The stator of this servo motor is a pack of thin steel sheets, too soft at the edge to locate anything. Your part ends the pack at the front and centres the front shield on it.

Sheets take up 72.8 mm of the finished 78 mm, and the rest is shared equally between the two ends. Follow the sheets' outline: 154 mm square, corners cut back to 73.7 mm from the axis, and a weld groove 1.6 mm wide and 1 mm deep in the middle of the left and right sides. The shield brings a rim of 140.96 mm, 2.3 high with a 0.5 mm chamfer at its tip, at the four cut-back corners only. M6 screws pass at (34, 69.5) and its quarter turns, and a 3 mm spring pin at (40.5, 65). The winding's insulation passes through, out to radius 69.6.

The register that takes the rim must lie within 0.05 mm of the stator bore's axis; the rim's play in it comes on top. In the worst case the pin alone takes 55 N·m. 12,000 a year.

Half of the spare 5.2 mm gives a ring 2.6 mm thick. DC01 is cheap, blanks well and welds to the sheets. It is blanked from 3 mm stock and joined to the pack first. Only then are its face, register and pin hole cut, from the stator's bore, because a ring finished beforehand would carry the welding error into the shield's position.

The blank's bore is 140.4 mm, which clears the insulation's corners by 0.6 mm. The register opens it to 141 mm for 2 mm and runs out 0.3 mm short of the first sheet, so the tool never touches the pack. A 0.3 mm chamfer leads the rim in.

If the pin took all the torque, it would press with 55 / 0.0766 = 720 N on 3 × 2.1 mm, clear of its tapered end, or 114 MPa, which the steel bears. The screw holes are 6.6 mm.

The part in CadQuery (millimetres):

```python
"""Front end ring."""

from math import radians, tan
import cadquery as cq

HALF = 77.5
SHOULDER_X, FLANK_LEAN, SHOULDER_R, VALLEY_R = 39.5, 26, 9, 12
STACK_INSET = 0.5
STACK_AT = 44
REAR_AT = 122
BORE_STOCK = 0.3
RIM_D = 141
TIE_XY = (34, 69.5)
CLEARANCE = {4: 4.5, 5: 5.5, 6: 6.6}
DOWEL_XY = (40.5, 65)
DOWEL_D = 3
SHEET = 0.35
SHEETS = 208
RING_CHAMFER = 0.3
REGISTER_L = 2
IRON_L = SHEETS * SHEET
END_RING_T = (REAR_AT - STACK_AT - IRON_L) / 2  # what is left of each ring once the welded stack is faced to length
WELD_GROOVE_W, WELD_GROOVE_DEPTH = 1.6, 1


def pinwheel(*points):
    quarters = [(1, 0), (0, 1), (-1, 0), (0, -1)]
    return [(x * c - y * s, x * s + y * c) for c, s in quarters for x, y in points]


def lean(length, angle):
    return abs(length) * tan(radians(angle))


def shoulder_x(inset):
    return SHOULDER_X - inset * tan(radians(45 - FLANK_LEAN / 2))


def flank_x(y, inset):
    return shoulder_x(inset) + lean(HALF - inset - y, FLANK_LEAN)


def body_corners(inset=0):
    half, x = HALF - inset, shoulder_x(inset)
    valley = flank_x(0, inset) / (1 + lean(1, FLANK_LEAN))
    return pinwheel((half, x), (valley, valley), (x, half))


def on_diagonal(edge):
    center = edge.Center()
    return abs(abs(center.x) - abs(center.y)) < 1e-3


def stack_body(length):
    """The stack's outline, with a groove for the weld in its left and right sides."""
    half = HALF - STACK_INSET
    grooves = (
        cq.Workplane("XY")
        .pushPoints([(half, 0), (-half, 0)])
        .rect(2 * WELD_GROOVE_DEPTH, WELD_GROOVE_W)
        .extrude(length)
        .edges("|Z")
        .fillet(0.5)
    )
    return (
        cq.Workplane("XY")
        .polyline(body_corners(STACK_INSET))
        .close()
        .extrude(length)
        .edges("|Z")
        .filter(lambda e: not on_diagonal(e))
        .fillet(SHOULDER_R - STACK_INSET)
        .edges("|Z")
        .filter(on_diagonal)
        .fillet(VALLEY_R + STACK_INSET)
        .cut(grooves)
    )


def register_profile():
    """The bore that centres a shield. It runs out short of the first sheet."""
    r = RIM_D / 2
    return [(r + RING_CHAMFER, 0), (r, RING_CHAMFER), (r, REGISTER_L), (r - BORE_STOCK, REGISTER_L + BORE_STOCK)]


bore = (
    cq.Workplane("XZ")
    .polyline([(0, 0), *register_profile(), (RIM_D / 2 - BORE_STOCK, END_RING_T), (0, END_RING_T)])
    .close()
    .revolve(360, (0, 0, 0), (0, 1, 0))
)
tie_holes = cq.Workplane("XY").pushPoints(pinwheel(TIE_XY)).circle(CLEARANCE[6] / 2).extrude(END_RING_T)
dowel_hole = cq.Workplane("XY").center(*DOWEL_XY).circle(DOWEL_D / 2).extrude(END_RING_T)

end_ring = stack_body(END_RING_T).cut(bore).cut(tie_holes).cut(dowel_hole)

result = end_ring
```
